Twelve separate teeth form the stator of an eight-pole servo motor, and each tooth is a 60 mm high stack of sheets. Design the sheet. Radii are from the motor's axis, on the tooth's centre line.

- Rotor: radius 52 mm, needs 1 mm of air; field in the gap up to 0.8 T, alternating at up to 200 Hz.
- Frame: a warmed aluminium tube with a 160 mm bore shrinks over the closed ring, which must be 0.25 mm larger in all.
- Neighbours: an identical tooth every 30°, which must not slip past the next one radially.
- A coil is wound on each tooth before the ring is closed.
- Plastic end parts: 1.8 mm pegs at radii 59, 67 and 76.5 mm.
- A 3 × 3 mm key at the frame's bore clocks one of the teeth.
- Torque: 66 N m over all twelve teeth.
- About 17.1 million sheets a year.

At 17 million a year only a progressive die makes sense. I use 0.5 mm M400-50A, thin enough for 200 Hz. Two half-sheared dimples, 2 mm across and 0.25 high, lock each sheet to the next, so the die delivers finished stacks. In the end sheet of each stack it pierces them right through instead (`last` in the program); otherwise one stack would lock to the next.

The tooth is 15 mm wide. If 0.8 T covered its whole 27.8 mm pitch at the bore, it would carry 1.5 T, so the iron is well used without choking. The shoe is 24 mm wide and leaves slot mouths of about 3.5 mm; the coil goes on before the ring closes, so they need not pass a winding needle.

A V-shaped tongue, 1.5 mm high, on one side of the yoke enters a groove in the next tooth and stops radial slip. The 0.25 mm oversize is shared: 0.09 on the back's diameter, the rest as 0.042 in each of the twelve joints. Every sheet has the three 2 mm peg holes and the key's notch, so one shape serves all teeth.

The model, in build123d:

```python
"""Tooth lamination."""

from math import cos, pi, radians, sqrt, tan
from build123d import *

SHRINK = 0.09
STATOR_SHRINK = 0.25  # the butted ring of teeth over the frame's bore; the frame goes on at 220 C, and at 100 C it still grips by 0.10, which holds 900 N m and 11 kN
TEETH = 12
STATOR_R = 80
BORE_R = 53
LAMINATION = 0.5
HALF_PITCH = 180 / TEETH
JOINT_PRESS = (STATOR_SHRINK - SHRINK) * pi / TEETH  # the ring's oversize lies partly on the teeth's backs (0.09) and partly in their twelve joints (0.042 each, which open it by 0.16)
TOOTH_W, SHOE_W, SHOE_X, YOKE_X, SLOT_R = 15, 24, 55, 71, 0.5
TONGUE_R, TONGUE_W, TONGUE_H = 76.75, 3.5, 1.5
STATOR_KEY = 3
STATOR_KEY_PLAY = 0.1
PEG_HOLE = 2
CAP_PEGS = (59, 67)
RING_PEG_R = 76.5
DIMPLE_D, DIMPLE_H, TOOTH_DIMPLES = 2, 0.25, [(63, 0), (72, 0)]  # half-sheared; by them the die locks each sheet to the last


def tooth_outline():
    """A T-shaped segment along X, with a tongue on one side of its yoke and a groove on the other."""
    def joint(side):
        marks = [(TONGUE_R - TONGUE_W / 2, 0), (TONGUE_R, TONGUE_H), (TONGUE_R + TONGUE_W / 2, 0), (back, 0)]
        return [Vector(x, y + side * JOINT_PRESS / 2).rotate(Axis.Z, side * HALF_PITCH) for x, y in marks]

    back, toe = STATOR_R + SHRINK / 2, sqrt(BORE_R ** 2 - (SHOE_W / 2) ** 2)
    heel = YOKE_X * tan(radians(HALF_PITCH)) + JOINT_PRESS / 2 / cos(radians(HALF_PITCH))
    with BuildSketch() as segment:
        with BuildLine():
            for side in (1, -1):
                Polyline((toe, side * SHOE_W / 2), (SHOE_X, side * SHOE_W / 2), (SHOE_X, side * TOOTH_W / 2), (YOKE_X, side * TOOTH_W / 2),
                         (YOKE_X, side * heel), *joint(side))
            ThreePointArc((toe, SHOE_W / 2), (BORE_R, 0), (toe, -SHOE_W / 2))
            ThreePointArc(joint(1)[-1], (back, 0), joint(-1)[-1])
        make_face()
        fillet([v for v in segment.vertices() if abs(abs(v.Y) - TOOTH_W / 2) < 0.01], SLOT_R)
        with Locations((STATOR_R, 0)):
            Rectangle(STATOR_KEY, STATOR_KEY + STATOR_KEY_PLAY, mode=Mode.SUBTRACT)
        with Locations(*[(x, 0) for x in (*CAP_PEGS, RING_PEG_R)]):
            Circle(PEG_HOLE / 2, mode=Mode.SUBTRACT)
    return segment.sketch


outline_face = tooth_outline()
dimples = TOOTH_DIMPLES
last = False

with BuildPart() as part:
    extrude(outline_face, amount=LAMINATION, dir=(0, 0, 1))
    with Locations(*dimples):
        if last:
            Hole(DIMPLE_D / 2)
        else:
            Cylinder(DIMPLE_D / 2, LAMINATION + DIMPLE_H, align=(Align.CENTER, Align.CENTER, Align.MIN))
            Cylinder(DIMPLE_D / 2, DIMPLE_H, align=(Align.CENTER, Align.CENTER, Align.MIN), mode=Mode.SUBTRACT)

result = part.part
```
